Ultrapure water circulates through a small valve in a handset, and your part closes that valve's chamber from above. Datum: the valve axis and the shoulder of the steel outlet below.

The outlet is 36 mm across, with a spigot 31.9 mm wide and 1 mm high. Its seat stands 2 mm above the shoulder. The two are joined for good and must hold 6 bar.

A solenoid screws in from above with an M10×1 stem 11.5 mm long. Its plunger, 7 mm thick, goes down to the seat. The coil is 17 mm across and seals on a 10 × 1.5 mm O-ring. Two hose barbs, M5 with 5 mm studs and 8 mm hexagons, bring and return the water. Both stand on the rear side. Between draws the water must sweep across the chamber.

The case leaves 37 mm of width. The water attacks ordinary metals. 2,000 a year.

Ultrapure water and a welded joint both point to 316L. The lid is turned from bar, 36 mm across and 15.5 mm high, then TIG-welded to the outlet and passivated. The load on the weld is modest: 6 bar on a 32 mm chamber is 0.6 × 804 = 480 N.

The chamber is 4 mm deep and fits over the outlet's spigot, which centres the two for welding. Above it, 11.5 mm of metal matches the solenoid's stem. A gland 14 mm wide and 1.2 mm deep squeezes the O-ring by 20%.

The two M5 ports sit 7 mm either side of the middle and 11.9 mm back, 13.8 mm from the axis. Farther in, the barbs' hexagons would touch the coil; now about 0.7 mm is left. Farther out, the 4.2 mm drill would break into the chamber's wall. Water comes down one port, crosses the chamber and goes up the other. The ports are drilled and tapped in a jig.

The model, in CadQuery:

```python
"""Valve lid. M10 x 1 and a gland for the solenoid; the loop enters and leaves by two M5 ports."""

import cadquery as cq

SIDES = (-1, 1)
M5 = (5, 0.8)
M10 = (10, 1.5)
OUTLET_D = 36
CHAMBER_D = 32
CHAMBER_H = 4
LID_T = 11.5
LID_H = CHAMBER_H + LID_T
BARBS = [(s * 7, 11.9) for s in SIDES]
THIN_GLAND = 1.2
THIN_GROOVE = 2


def tap_drill(thread):
    return round(thread[0] - thread[1], 1)


LID_GLAND, BARB_TAPPED = M10[0] + 2 * THIN_GROOVE, 7

chamber = cq.Workplane("XY").circle(CHAMBER_D / 2).extrude(CHAMBER_H)

lid = (
    cq.Workplane("XY")
    .circle(OUTLET_D / 2)
    .extrude(LID_H)
    .cut(chamber)
    .faces(">Z")
    .workplane(origin=(0, 0, 0))
    .cboreHole(M10[0], LID_GLAND, THIN_GLAND)
    .pushPoints(BARBS)
    .cboreHole(tap_drill(M5), M5[0], BARB_TAPPED)
)

result = lid
```
